Inside a trailer's hollow neck we need an upright centre plate that carries the coupling's load back to the riser. Five a year.

x runs forward from the coupling's axis, and heights are from the ground. In front stands the socket's boss, 130 mm in diameter. The top plate's underside is at 883. The bottom plate lies from 645 to 657 and may be slotted. At the rear a cross plate's front face is at x = -1,470, and the riser's floor has its top at 275.

The front is closed by plates in two leaves, left and right. On the middle line their outer faces are upright at x = -1,355 up to height 460, then slope to x = -1,140 at 645.

The coupling pushes up with 127 kN. Bottom and front plates go on last, when nobody can reach inside any more, yet they must be welded to this plate.

The closing plates decide the shape. A web that ended inside them could only be plug-welded through them, so I let it come through. Behind x = -150 its lower edge reaches down to 645, flush with the bottom plate's outside in a slot. Further back its edge follows the outer faces of the leaves and stands between them. All these seams can be welded from outside.

Ahead of x = -150 the web stops on top of the bottom plate, at 657, which leaves that plate whole around the boss. The front edge butts against the boss at x = -65.

It is laser-cut from 20 mm S355. Where it is weakest, with 218 mm of height left at the air hole, it would carry the whole 127 kN at 29 MPa of shear, even without the neck's sides. The thickness also gives the two leaves an edge to weld to on each side.

A 20 mm hole lets air pass between the neck's two halves.

The part in CadQuery (millimetres):

```python
"""Neck web. It stands between the leaves of riser and knee and in the bottom's slot, flush with them.

Drawn lying flat: x runs forward from the coupling's axis, y is the height above the ground, and z the thickness.
"""

import math
import cadquery as cq

BOSS_D = 130
NECK_BACK = -1490
NECK_TOP = 895
NECK_UNDER = 645
NECK_SKIN, NECK_SIDE, NECK_WEB = 12, 15, 20
VEE, KNEE, RISER = 12, 1115, 1325  # the hollow front: each leaf's angle, and its distance from the ball at the knee and at the riser
DIAPHRAGM_X = -550
VENT_HOLE = 20
WEB_SLOT_END = -150  # behind here the web reaches through the underside, and is welded to it from outside
NECK_ROOT = NECK_BACK + NECK_WEB
DECK_BOTTOM = 260
TUBE_H = 200
FRAME_TOP = DECK_BOTTOM + TUBE_H


VEE_N, VEE_U = (cq.Vector(math.cos(math.radians(VEE)), -math.sin(math.radians(VEE))), cq.Vector(math.sin(math.radians(VEE)), math.cos(math.radians(VEE))))  # square to the left leaf, and along it
NECK_CEILING, NECK_FLOOR, RISER_FLOOR = NECK_TOP - NECK_SKIN, NECK_UNDER + NECK_SKIN, DECK_BOTTOM + NECK_SIDE
LEAF_START = NECK_WEB / 2 / VEE_U.y  # along a leaf, from the centre line to the web's face


def apex(distance):
    """Where a leaf of the hollow front meets the centre line."""
    return cq.Vector(-distance / VEE_N.x, 0)


def leaf_start(distance):
    """Where it meets the web."""
    return apex(distance) + VEE_U * LEAF_START


front, knee = leaf_start(RISER).x, leaf_start(KNEE).x
web = (
    cq.Workplane("XY")
    .polyline([(NECK_ROOT, RISER_FLOOR), (front, RISER_FLOOR), (front, FRAME_TOP), (knee, NECK_UNDER), (WEB_SLOT_END, NECK_UNDER), (WEB_SLOT_END, NECK_FLOOR),
               (-BOSS_D / 2, NECK_FLOOR), (-BOSS_D / 2, NECK_CEILING), (NECK_ROOT, NECK_CEILING)])
    .close()
    .moveTo(DIAPHRAGM_X / 2, (NECK_FLOOR + NECK_CEILING) / 2)
    .circle(VENT_HOLE / 2)
    .extrude(NECK_WEB)
)

result = web
```
